- Job: the upper side plate of an underwater robot. It carries two vertical thrusters and holds the floats. One shape must serve port and starboard; 80 a year.
- Datum: x from mid-length, y outboard from the centre plane.
- Upright, y = 111 to 123: six M5 screws enter the plate's edge by 13 mm at x = ±30, ±120, ±195. Slots 10.8 mm high at x = ±238, with 24 mm of flat length, lead inboard.
- Ribs below: M5 screws from above at x = ±75, y = 170 and 241.
- Thrusters, 97 mm across, pass through at (±149, 220). Each hangs on a bent bracket 34 mm wide: its upright leg is at y = 166 to 169, with a 3.2 mm bend inboard, and two M5 screws enter from below at y = 145, 20 mm apart. Thrust is 40 N up or down.
- Floats above: M5 screws at (±222, 206), (0, 154) and (±238, 98).
- A 6 mm rim round the free edge, within y = 295 and x = ±300. Eight M4 screws through it enter the plate's edge by 10 mm; on the rim's outside they sit at x = ±64 and ±195 along the side, and at y = 135 and 221 on each end.
- Sea water.

One shape for both sides means a plate that is symmetric fore and aft; turned half round, it fits the other side. It is routed from 10 mm HDPE, which floats and takes threads directly.

The float screws at y = 98 lie inboard of the upright, so two tabs 24 mm wide reach through its slots to y = 88. A 3.5 mm radius relief on each side of a tab's root lets the straight edge seat flat on the upright.

The outer two of the three 99 mm openings leave 1 mm round each thruster; the middle one, at (0, 234), takes none and only lets water through. Toward the upright each of the outer two widens into a pocket 41 mm wide that ends at y = 162, which clears the bracket's bend. Thrust acts 75 mm from the bracket's screws, a moment of 40 × 75 = 3,000 N mm, so these M5 threads go through the full 10 mm.

The ribs' screws are countersunk, because a float lies over the two inner ones. About 4 mm of plate remains outboard of the thrusters; the rim stiffens it.

The part in CadQuery (millimetres):

```python
"""Deck."""

import math
import cadquery as cq

WIDTH = 590
UPRIGHT_IN = 111
UPRIGHT_T = 12
UPRIGHT_OUT = UPRIGHT_IN + UPRIGHT_T
PLATE_T = 10
SIDE_R, END_R, END_CENTRE, CORNER_R = 790, 560, (-265, 9), 34  # the rim's outside, seen from above
RIM_T = 6
RIM_SCREW_X, RIM_SCREW_Y = (64, 195), (221, 135)
OPENING_D, OPENING_X, OPENING_Y, MID_OPENING_Y, OPENING_NOTCH = 99, 149, 220, 234, (28, 3)
TAB_X, TAB_W, TAB_TIP_Y = 238, 24, 88  # the decks' tabs carry the centre float
RIB_X = 75
RIB_SCREW_Y = (170, 241)
DECK_SCREW_X = (30, 120, 195)
SIDE_SCREW, MID_SCREW_Y, CENTRE_SCREW_Y = (222, 206), 154, 98
FOOT_X = 51
BRACKET_W = 34
BRACKET_SCREW = (10, 24)
PITCH = {4: 0.7, 5: 0.8}
TAP_DRILL = {4: 3.3, 5: 4.2}
CLEARANCE = {5: 5.5}
FRAME_THREAD = 14.5
RIM_THREAD = 11.2
SIDES = (1, -1)


def polar(radius, angle):
    return radius * math.cos(math.radians(angle)), radius * math.sin(math.radians(angle))


def spot(at, out):
    """Where a hole starts in an edge; its z points out of the work."""
    return cq.Plane(at, (0, 0, 1), out).location


def drilled_depth(size, depth):
    return round(depth + 2.5 * PITCH[size], 1)


def tap(body, spots, size, depth):
    """Blind tapped holes, with the drill's run-out and point."""
    core, end = TAP_DRILL[size] / 2, drilled_depth(size, depth)
    tool = (
        cq.Workplane("XZ")
        .polyline([(0, 1), (size / 2, 1), (size / 2, -depth), (core, -depth), (core, -end), (0, -end - 0.6 * core)])
        .close()
        .revolve(360, (0, 0), (0, 1))
        .val()
    )
    for place in spots:
        body = body.cut(cq.Workplane(obj=tool.moved(place)))
    return body


def rounded(width, height, radius):
    return cq.Sketch().rect(width, height).vertices().fillet(radius)


def side_outline(inset):
    """The plan of the deck with its rim, less inset along the curved edge."""
    sketch = cq.Sketch().push([(0, UPRIGHT_OUT + 100)]).rect(700, 200).reset()
    sketch = sketch.push([(0, WIDTH / 2 - SIDE_R)]).circle(SIDE_R - inset, mode="i").reset()
    for s in SIDES:
        sketch = sketch.push([(s * END_CENTRE[0], END_CENTRE[1])]).circle(END_R - inset, mode="i").reset()
    return sketch.vertices(">Y").fillet(CORNER_R - inset).reset()


def rim_spots(inset, z):
    """The eight screws along a rim."""
    ways = [((0, WIDTH / 2 - SIDE_R), SIDE_R, math.degrees(math.acos(x / SIDE_R))) for x in RIM_SCREW_X]
    ways += [(END_CENTRE, END_R, math.degrees(math.asin((y - END_CENTRE[1]) / END_R))) for y in RIM_SCREW_Y]
    spots = []
    for centre, radius, a in ways:
        dx, dy = polar(radius - inset, a)
        out = polar(1, a)
        spots += [spot((s * (centre[0] + dx), centre[1] + dy, z), (s * out[0], out[1], 0)) for s in SIDES]
    return spots


def root_spots(places):
    """The holes in the deck's straight edge."""
    return [spot((s * x, UPRIGHT_OUT, PLATE_T / 2), (0, -1, 0)) for s in SIDES for x in places]


RIB_POINTS = [(s * RIB_X, y) for s in SIDES for y in RIB_SCREW_Y]
BRACKET_Y = OPENING_Y - FOOT_X
BRACKET_POINTS = [(s * OPENING_X + k * BRACKET_SCREW[0], BRACKET_Y - BRACKET_SCREW[1]) for s in SIDES for k in SIDES]
SIDE_FLOAT_POINTS = [(s * SIDE_SCREW[0], SIDE_SCREW[1]) for s in SIDES]
DECK_TAPPED = BRACKET_POINTS + SIDE_FLOAT_POINTS + [(0, MID_SCREW_Y)] + [(s * TAB_X, CENTRE_SCREW_Y) for s in SIDES]
OPENINGS = [(OPENING_X, OPENING_Y), (0, MID_OPENING_Y), (-OPENING_X, OPENING_Y)]

tabs = (
    cq.Workplane("XY")
    .pushPoints([(s * TAB_X, (TAB_TIP_Y + UPRIGHT_OUT) / 2) for s in SIDES])
    .rect(TAB_W, UPRIGHT_OUT - TAB_TIP_Y)
    .extrude(PLATE_T)
    .edges("|Z")
    .edges("<Y")
    .fillet(5)
)

part = (
    cq.Workplane("XY")
    .placeSketch(side_outline(RIM_T))
    .extrude(PLATE_T)
    .pushPoints(OPENINGS)
    .circle(OPENING_D / 2)
    .cutBlind(PLATE_T)
    # a small notch in each opening; the outer two vanish in the brackets' pockets
    .pushPoints([(x, y - OPENING_D / 2 - OPENING_NOTCH[1] + 7) for x, y in OPENINGS])
    .placeSketch(rounded(OPENING_NOTCH[0], 14, 3.5))
    .cutBlind(PLATE_T)
    # room for the thruster's foot and bracket
    .pushPoints([(s * OPENING_X, BRACKET_Y + 3.5) for s in SIDES])
    .placeSketch(rounded(BRACKET_W + 7, 21, 3.5))
    .cutBlind(PLATE_T)
    # reliefs beside the tabs
    .pushPoints([(s * TAB_X + k * (TAB_W / 2 + 3.5), UPRIGHT_OUT) for s in SIDES for k in SIDES])
    .circle(3.5)
    .cutBlind(PLATE_T)
    .union(tabs)
)

# clearance holes for ISO 10642 heads, then the plain holes
part = (
    part.faces(">Z")
    .workplane(origin=(0, 0, 0))
    .pushPoints(RIB_POINTS)
    .cskHole(CLEARANCE[5], 2 * 1.12 * 5, 90)
    .pushPoints(DECK_TAPPED)
    .hole(5)
)
part = tap(part, root_spots(DECK_SCREW_X), 5, FRAME_THREAD)
part = tap(part, rim_spots(RIM_T, PLATE_T / 2), 4, RIM_THREAD)

result = part
```
